The product hopper of a filling machine rests on two square tubes that span between two columns. Design the piece that joins the tubes' ends to a column.

Datum: the tubes' top and the column's front plane.

- Tubes: 304, 40 x 40 mm, centred 58 and 440 mm behind the front plane. They end 10 mm from the column's web.
- Column: M10 screws come through its web from outside and reach 13 mm past the inner face. They lie 286 and 456 mm back, 105 mm below the tubes' top.
- Room: tubes and ends enter the column together, between lips at 22 and 473 mm from the front plane.
- Load: 209 litres of product and about 50 kg of hopper, 2.54 kN. Each column takes 1.3 kN, half from each tube.
- The area is hosed daily.
- Yearly need: 120.

Both screws sit toward the rear, while the hopper's weight acts midway between the tubes, 249 mm back. The front screw therefore carries more than the whole load: 1.3 x (456 - 249) / 170 = 1.6 kN, which is little for an M10.

A single 304 plate, 10 mm thick, fills the space between tube ends and web. It is laser cut, drilled and tapped, so the screws need no nuts, and the tubes are welded to its face.

From the front screw the plate reaches forward like a bracket. The front tube's 0.65 kN at 228 mm gives 148 N m there. The plate is 135 mm deep at that place, which keeps the stress near 6 MPa, with the screw's hole taken off. Toward the front tube the moment falls away, so the lower edge rises until 65 mm of depth remains.

The plate runs from 28 to 472 mm, so it passes between the lips. It stands out at least 10 mm round the tubes for the weld.

The part in OpenSCAD (millimetres):

```openscad
// Cradle end. Origin: level with the tubes' top, in the columns' front plane.

$fn = 96;

END_T = 10;
CRADLE_YS = [58, 440];
CRADLE_TOP = 1735;
CRADLE_BOLTS = [[286, 1630], [456, 1630]];
BOLT_D = 10;
CORNER_R = 3;

front = CRADLE_YS[0] - 30;
rear = CRADLE_YS[1] + 32;
low = CRADLE_BOLTS[0][1] - CRADLE_TOP - 20;

// The plate's outline, with corners (y, z).
module outline() {
    offset(r = CORNER_R) offset(delta = -CORNER_R)
        polygon([
            [front, 10],
            [front, -55],
            [CRADLE_BOLTS[0][0] - 25, low],
            [rear, low],
            [rear, 10]
        ]);
}

module end() {
    rotate([90, 0, 90])
        linear_extrude(END_T, center = true)
            difference() {
                outline();
                for (p = CRADLE_BOLTS)
                    translate([p[0], p[1] - CRADLE_TOP])
                        circle(d = BOLT_D);
            }
}

end();
```
